Behind a servomotor's rear shield, this piece surrounds the resolver and carries the signal connector. Heights are in mm from its joint with the shield, positive toward the lid; x and y are from the shaft's axis.

- The shield has a pilot of 119.88, 3 high, and an O-ring on a 123 circle. M5 × 45 screws at (69, 32) and each quarter turn need 10 of thread in it.
- The tie screws' pockets, 15 across at (85, -43) and each quarter turn, must stay open.
- Resolver, clamps and socket need a clear radius of 55 inside.
- The lid's joint is at 43. M4 screws at (62, -38) and each quarter turn enter by 6.
- The connector stands on top at 16: flange 39 × 27 × 3 with its seat 72.5 above the axis, M3 screws on 30 × 18, an 18 mm spigot.
- Dust and splashed coolant must stay out.

Yearly need: 6000.

A thin-walled box with bosses, needed 6000 times a year, is a die casting: A380, with 0.8° of draft outside and 1.3° inside. Only the two joint faces and the 120 bore are turned.

It is 151 across at the shield, which clears the tie screws' pockets. The wall is 3.2 at the rim.

The M5 heads must sit at 45 - 10 = 35, so each lies in a pocket 8 deep, open over the corner. These screws stand outside both the O-ring and the room, so their holes need no seal. The lid's threads are blind, and their bosses are cored from below to avoid thick metal.

On top, the connector's flange is sunk about 2.8 mm into a pocket that also takes the torque when the connector is turned. The wall below it is 4.4 thick toward the shield and, by its draft, 3.8 toward the lid. Two ribs make it 8.8 and 8.4 thick under the screws, which gives the M3 holes a closed end. At both sides the pocket reaches about 1 past the ribs, and there only 1.2 to 1.7 of wall is left: it closes the room, but it is the thinnest spot of the casting.

CAD program (CadQuery, mm):

```python
"""Feedback housing."""

import math
import cadquery as cq

FRAME = 192
HALF = FRAME / 2
FRONT_L, STACK_L, REAR_L, HOUSING_L = 46, 50, 59, 43
STACK_AT = FRONT_L
REAR_AT = STACK_AT + STACK_L
HOUSING_AT = REAR_AT + REAR_L
STOCK = 0.5  # on faces that are machined
DRAFT_OUT = 0.8
DRAFT_IN = 1.3
DRAFT_PIN = 1.3
WALL = 4
ROOT_R = 1.5
PILOT_D = 120
PILOT_LEAD_IN = 0.3
HOUSING_HALF, HOUSING_FLAT, HOUSING_VALLEY = 75.5, 38, 51.5
HOUSING_EDGE_R, HOUSING_VALLEY_R = 4, 8
HOUSING_WALL, HOUSING_FLOOR = 3.2, 3.5
HOUSING_SCREW_AT = (69, 32)
HOUSING_HOLE = 5.5
NOTCH_R, NOTCH_DEPTH, NOTCH_ANGLE = 5.5, 8, 70  # pockets for the screws' heads, open over the corner by this angle
LID_SCREW_AT = (62, -38)
LID_M = 4
LID_BOSS_R = 6
LID_THREAD = 8
LID_DRILLED = 11
LID_BOSS_CORE_D = 7.5
SIGNAL_AT = 171
SIGNAL_SEAT = 72.5
BASE, BASE_R, BASE_T, BASE_PLAY = (39, 27), 4, 3, 0.1  # a four-screw flange, sunk flush; its pocket takes the swivel's torque
BASE_PITCHES = (30, 18)
BASE_M = 3
BASE_THREAD, BASE_DRILLED, BASE_WALL, BASE_RIB = 5.8, 6.6, 4.5, 9  # blind, in two ribs under the wall
LEAD_HOLE = 18.25
COARSE = {3: (0.5, 2.5), 4: (0.7, 3.3), 5: (0.8, 4.2), 8: (1.25, 6.8), 12: (1.75, 10.2)}
DRILL_POINT = 140


def polar(radius, angle):
    return radius * math.cos(math.radians(angle)), radius * math.sin(math.radians(angle))


def slope(height, angle):
    return height * math.tan(math.radians(angle))


def four(point):
    """A point, and its copies a quarter turn apart."""
    x, y = point[:2]
    return [(x, y, *point[2:]), (-y, x, *point[2:]), (-x, -y, *point[2:]), (y, -x, *point[2:])]


def all_round(corners):
    """The corners of one quadrant, repeated round the axis."""
    return [four(corner)[k] for k in range(4) for corner in corners]


def outline(corners):
    """A closed figure through (x, y) or (x, y, corner radius), anticlockwise."""
    figure = cq.Face.makeFromWires(cq.Wire.makePolygon([cq.Vector(*c[:2]) for c in corners], close=True))
    for radius in sorted({c[2] for c in corners if len(c) > 2}):
        spots = [cq.Vector(*c[:2]) for c in corners if c[2:] == (radius,)]
        vertices = [v for v in figure.Vertices() if any((v.Center() - s).Length < 1e-4 for s in spots)]
        figure = figure.fillet2D(radius, vertices)
    return figure.outerWire()


def turned(*corners):
    """A solid of revolution, from half its section through the axis as (radius, z)."""
    return cq.Workplane("XZ").polyline(corners).close().revolve(360, (0, 0, 0), (0, 1, 0))


def drafted(figure, start, end, angle, edge=0):
    """A prism that narrows by its draft from z = start to z = end, where its edge may be rounded."""
    prism = cq.Workplane().add(figure).toPending().extrude(abs(end - start), taper=angle)
    if edge:
        prism = prism.faces(">Z").edges().fillet(edge)
    if end < start:
        prism = prism.mirror("XY")
    return prism.translate((0, 0, start))


def core_pin(d, start, end):
    """A cored hole, d across at z = start."""
    return turned((0, start), (d / 2, start), (d / 2 - slope(abs(end - start), DRAFT_PIN), end), (0, end))


def tapped(m, thread, drilled):
    """A drilled and threaded hole below z = 0."""
    r = COARSE[m][1] / 2
    tip = drilled + slope(r, 90 - DRILL_POINT / 2)
    return turned((0, 0), (0, -tip), (r, -drilled), (r, -thread), (m / 2, -thread), (m / 2, 0))


def copies(tool, places):
    """The tool at each of the workplane's points."""
    return places.eachpoint(lambda loc: tool.val().moved(loc), True)


def on_top(height, z):
    """A connector's place: its z points up, its y toward the shield."""
    return cq.Plane(origin=(0, height, z), xDir=(1, 0, 0), normal=(0, 1, 0))


def connector_pad(seat, floor, z):
    """A thicker wall from the floor to past the connector at z, with a rib under each pair of screws."""
    x, half, wall, crest = BASE_PITCHES[0] / 2, BASE_M + 0.5, seat - BASE_WALL, seat - BASE_RIB
    side = [(x - half - 0.5, wall, ROOT_R), (x - half, crest, 2), (x + half, crest, 2), (x + half + 1.5, HALF)]
    return drafted(outline([(-c[0], *c[1:]) for c in reversed(side)] + side), floor, z + math.copysign(BASE[1] / 2 + 1, z - floor), DRAFT_IN)


RIM_INSET = slope(HOUSING_L + STOCK, DRAFT_OUT)  # the housing narrows by this toward the lid


def housing_outline():
    return outline(all_round([(HOUSING_HALF, HOUSING_FLAT, HOUSING_EDGE_R), (HOUSING_VALLEY, HOUSING_VALLEY, HOUSING_VALLEY_R), (HOUSING_FLAT, HOUSING_HALF, HOUSING_EDGE_R)]))


def housing_room():
    """The opening at the rim: inside the wall, and inside the bosses of both sets of screws."""
    flat, valley = HOUSING_HALF - RIM_INSET - HOUSING_WALL, HOUSING_VALLEY - HOUSING_WALL
    x, y = (v - NOTCH_R - HOUSING_WALL for v in HOUSING_SCREW_AT)
    u, v = (w - LID_BOSS_R for w in four(LID_SCREW_AT)[1])
    return outline(all_round([(flat, y - 1, 3), (x, y + 0.5, 7), (x, y + 18.5, 3), (valley, valley, 12), (u + 11, v, 3), (u + 0.5, v, 5.5), (u, flat, 2.5)]))


def notch():
    """The pocket for a housing screw's head, open over the corner."""
    apex = cq.Vector(*HOUSING_SCREW_AT) - cq.Vector(*polar(NOTCH_R / math.sin(math.radians(NOTCH_ANGLE / 2)), NOTCH_ANGLE / 2))
    ends = [apex + cq.Vector(*polar(5 * NOTCH_R, a)) for a in (0, NOTCH_ANGLE)]
    return outline([(apex.x, apex.y, NOTCH_R), *((p.x, p.y) for p in ends)])


def housing_casting():
    rim, seat = HOUSING_L + STOCK, HOUSING_L - NOTCH_DEPTH
    room = drafted(housing_room(), rim, HOUSING_FLOOR, DRAFT_IN, ROOT_R).cut(
        connector_pad(SIGNAL_SEAT, 0, SIGNAL_AT - HOUSING_AT)
    )
    casting = (
        drafted(housing_outline(), -STOCK, rim, DRAFT_OUT)
        .cut(room)
        .cut(core_pin(PILOT_D - 2 * STOCK, HOUSING_FLOOR, -STOCK))
        .cut(copies(drafted(notch(), rim, seat, DRAFT_IN), cq.Workplane().polarArray(0, 0, 360, 4)))
    )
    for pin in (core_pin(HOUSING_HOLE + 1, seat, seat / 2), core_pin(HOUSING_HOLE + 1, -STOCK, seat / 2)):
        casting = casting.cut(copies(pin, cq.Workplane().pushPoints(four(HOUSING_SCREW_AT))))
    for pin in (core_pin(COARSE[LID_M][1] - STOCK, rim, rim - LID_THREAD), core_pin(LID_BOSS_CORE_D, -STOCK, HOUSING_L - LID_DRILLED - WALL)):
        casting = casting.cut(copies(pin, cq.Workplane().pushPoints(four(LID_SCREW_AT))))
    return casting


housing = housing_casting()

# Both joint faces, and the bore for the pilot
housing = housing.cut(
    turned((0, -1), (HALF, -1), (HALF, 0), (PILOT_D / 2 + PILOT_LEAD_IN, 0), (PILOT_D / 2, PILOT_LEAD_IN), (PILOT_D / 2, HOUSING_FLOOR), (0, HOUSING_FLOOR))
)
housing = housing.cut(cq.Workplane(origin=(0, 0, HOUSING_L)).circle(HALF).extrude(1))
housing = housing.cut(
    copies(tapped(LID_M, LID_THREAD, LID_DRILLED), cq.Workplane(origin=(0, 0, HOUSING_L)).pushPoints(four(LID_SCREW_AT)))
)

# The flange's pocket, the hole for spigot and leads, and the blind threads
signal = on_top(SIGNAL_SEAT, SIGNAL_AT - HOUSING_AT)
pocket = (
    cq.Workplane(signal)
    .rect(BASE[0] + 2 * BASE_PLAY, BASE[1] + 2 * BASE_PLAY)
    .extrude(BASE_T + 1)
    .edges("|Y")
    .fillet(BASE_R + BASE_PLAY)
)
leads = cq.Workplane(signal).circle(LEAD_HOLE / 2).extrude(-(BASE_RIB + 1))
threads = copies(tapped(BASE_M, BASE_THREAD, BASE_DRILLED), cq.Workplane(signal).rarray(*BASE_PITCHES, 2, 2))
housing = housing.cut(pocket).cut(leads).cut(threads)

result = housing
```
